- Fixed journal on which a robot's lifting arm turns.
- It stands between two lugs of 2 mm sheet, nominally 47 mm apart, which are welded and then painted.
- An M8 bolt passes through lugs and journal and draws them together.
- The arm's hinge barrel, with the flanges of its two bushes, is 46.2 mm long and must stay free when the bolt is tight.
- The bushes have a 12 mm bore, a PTFE lining and 8 mm of bearing length each.
- Up to 900 N across the axis, 78 degrees of swing, fine dust, no greasing.
- 200 a year.

Bolting the lugs straight onto the arm would pinch it, so the bolt must clamp something longer than the barrel. The length has to lie between 46.2 and 47 mm. I take 46.6. The arm keeps 0.4 mm of end play. The sleeve also drops between the lugs, with 0.4 mm to spare before painting. Paint of about 0.08 mm on each inner face leaves some 0.24 mm, which the lugs' 2 mm sheet gives up when the bolt is tightened.

The outside is 11.96 mm, a close running fit in the 12 mm bushes. The bore of 8.2 mm takes the M8 bolt, with a wall of 1.9 mm to carry the clamping force.

Dust that settles in the lining would score a soft journal, and a plated one could rust once worn. I choose 420 stainless from bar that is sold quenched and tempered, so no heat treatment follows to distort it. It is turned, then drilled. Chamfers of 0.5 mm at both ends keep the edge from shaving the lining as it slides in.

The part in CadQuery (millimetres):

```python
"""Pivot sleeve."""

import cadquery as cq

EDGE = 0.5  # lead-in chamfer
CHANNEL_W = 47
SLEEVE_D = 12
SLEEVE_BORE = 8.2
SLIP = 0.04
JOURNAL_D = SLEEVE_D - SLIP
FORK_PLAY = 0.4  # room for paint and bending between the lugs; the bolt then draws them onto the sleeve
SLEEVE_L = CHANNEL_W - FORK_PLAY

result = (
    cq.Workplane("XY")
    .circle(JOURNAL_D / 2)
    .extrude(SLEEVE_L)
    .faces("<Z or >Z")
    .edges()
    .chamfer(EDGE)
    .faces(">Z")
    .workplane()
    .hole(SLEEVE_BORE)
)
```
